This plate is the bottom of a mobile robot's chassis. Its underside runs 22 mm above the floor. Measure from its centre, x lengthwise.

- Above it stand two long walls at y ±146 and two cross walls at x ±286.
- Four castors swivel at x ±400, y ±210; at plate height their wheels sweep circles of 121 mm.
- Two 150 mm drive wheels, 50 wide, run at x 0, y ±230. Their gear units reach inward to y ±129. They are 88 wide, hang 31 mm above the floor and can sink 9 mm.
- Strips that back the rubber safety edges lie against its rim, at x ±507 and y ±277 with 57 mm corner radii. Their M4 screws come in level and need 7 mm of thread.
- Four clips cover the joints between the safety edges, against the rim at x ±320, y ±277. Each is held by two level M4 screws, 20 mm apart.
- Four brackets for the side skirts stand on the plate. Their M4 screws come from above at x ±132 and ±152, y ±258.

As the chassis bends, the plate carries 2.4 kN lengthwise. We build 150 robots a year, for clean, dry rooms.

The plate must give a low, stiff base and still let six wheels through. I cut it by laser from 8 mm mild steel, which welds to the walls. It is tapped, and coated with the finished chassis.

The safety edges settle the thickness: an M4 hole in the rim leaves 2 mm of steel above and below. There are 28 such holes, placed clear of the wheel openings.

The castor openings are 124 mm, about 1.5 mm clear of the wheels' sweep. They leave only 5 mm of plate at the long sides, the weakest spot in handling. The drive openings are 176 x 141 mm, so that the gear units can sink into them.

Across the drive openings 272 mm of width remains: 2,400 / (272 × 8) = 1.1 MPa. The plate weighs about 29 kg, all of it low down, which helps against tipping. Eight M4 holes near the long sides take the skirts' brackets.

The part in build123d (millimetres):

```python
"""Floor plate. x and y run from its centre; z = 0 is the floor that the robot drives on."""

import math
from build123d import *

PITCH = {2: 0.4, 2.5: 0.45, 3: 0.5, 4: 0.7, 5: 0.8, 6: 1, 8: 1.25, 10: 1.5, 12: 1.75}
LENGTH, CORNER, SKIN = 1020, 60, 3
WIDTH = 560  # passes a 650 aisle
END, SIDE = LENGTH / 2, WIDTH / 2
FLOOR_Z, FLOOR_T = 22, 8
FLOOR_TOP = FLOOR_Z + FLOOR_T
CLIP_PITCH = 20
CARRIER_SCREW_X = (115, 270)
CARRIER_SCREW_Y = (55, 160)
CARRIER_LEG_X = 355
SEAM_X = 320
TAB_X = 142
CASTOR_X = 400
CASTOR_Y = 210
CASTOR_WELL = 124
TAB_W = 40
TAB_FOOT = 28
WELL_X, WELL_Y = 88, (125, 266)  # opening in the floor under each drive
DOWN = (Align.CENTER, Align.CENTER, Align.MAX)
CUT = Mode.SUBTRACT
X = Vector(1, 0, 0)
Y = Vector(0, 1, 0)
HALF_TURN = Rot(0, 0, 180)
BOTH = (-1, 1)


def facing(at, way, across=None):
    """A place whose z looks along way."""
    return Location(Plane(at, x_dir=across or (Y if abs(Vector(way).normalized().X) > 0.7 else X), z_dir=way))


def front(x, z, y=SIDE):
    """A place on the near side, looking out."""
    return facing((x, -y, z), -Y)


def twice(places):
    return [*places, *(HALF_TURN * p for p in places)]


def holes(places, d, depth):
    with Locations(*places):
        Cylinder(d / 2, depth, align=DOWN, mode=CUT)


def tapped(places, m, grip):
    """Holes for a screw that goes in by grip, with room for the tap."""
    holes(places, m, math.ceil(2 * (grip + 3.2 * PITCH[m])) / 2)


INNER_END, INNER_SIDE, INNER_R = END - SKIN, SIDE - SKIN, CORNER - SKIN
TABS = twice([Pos(side * TAB_X, -INNER_SIDE, FLOOR_TOP) for side in BOTH])
FLOOR_MID = FLOOR_Z + FLOOR_T / 2
CLIPS = twice([front(side * SEAM_X, FLOOR_MID, INNER_SIDE) for side in BOTH])


def tab_feet(z=0):
    return [Pos(side * TAB_W / 4, TAB_FOOT - 9, z) for side in BOTH]


def clip_screws(z=0):
    return [Pos(side * CLIP_PITCH / 2, 0, z) for side in BOTH]


def side_carrier_screws(out):
    return [front(side * x, FLOOR_MID, INNER_SIDE + out) for side in BOTH for x in CARRIER_SCREW_X]


def end_carrier_screws(out):
    legs = [facing((CARRIER_LEG_X, side * (INNER_SIDE + out), FLOOR_MID), side * Y) for side in BOTH]
    return legs + [facing((INNER_END + out, side * y, FLOOR_MID), X) for side in BOTH for y in CARRIER_SCREW_Y]


with BuildPart() as plate:
    with BuildSketch(Plane.XY.offset(FLOOR_Z)):
        RectangleRounded(2 * INNER_END, 2 * INNER_SIDE, INNER_R)
        with GridLocations(2 * CASTOR_X, 2 * CASTOR_Y, 2, 2):
            Circle(CASTOR_WELL / 2, mode=CUT)
        with GridLocations(0, sum(WELL_Y), 1, 2):
            RectangleRounded(2 * WELL_X, WELL_Y[1] - WELL_Y[0], 8, mode=CUT)
    extrude(amount=FLOOR_T)
    tapped([clip * p for clip in CLIPS for p in clip_screws()] + twice(side_carrier_screws(0) + end_carrier_screws(0)), 4, 7)
    holes([tab * p for tab in TABS for p in tab_feet()], 4, FLOOR_T)

result = plate.part
```
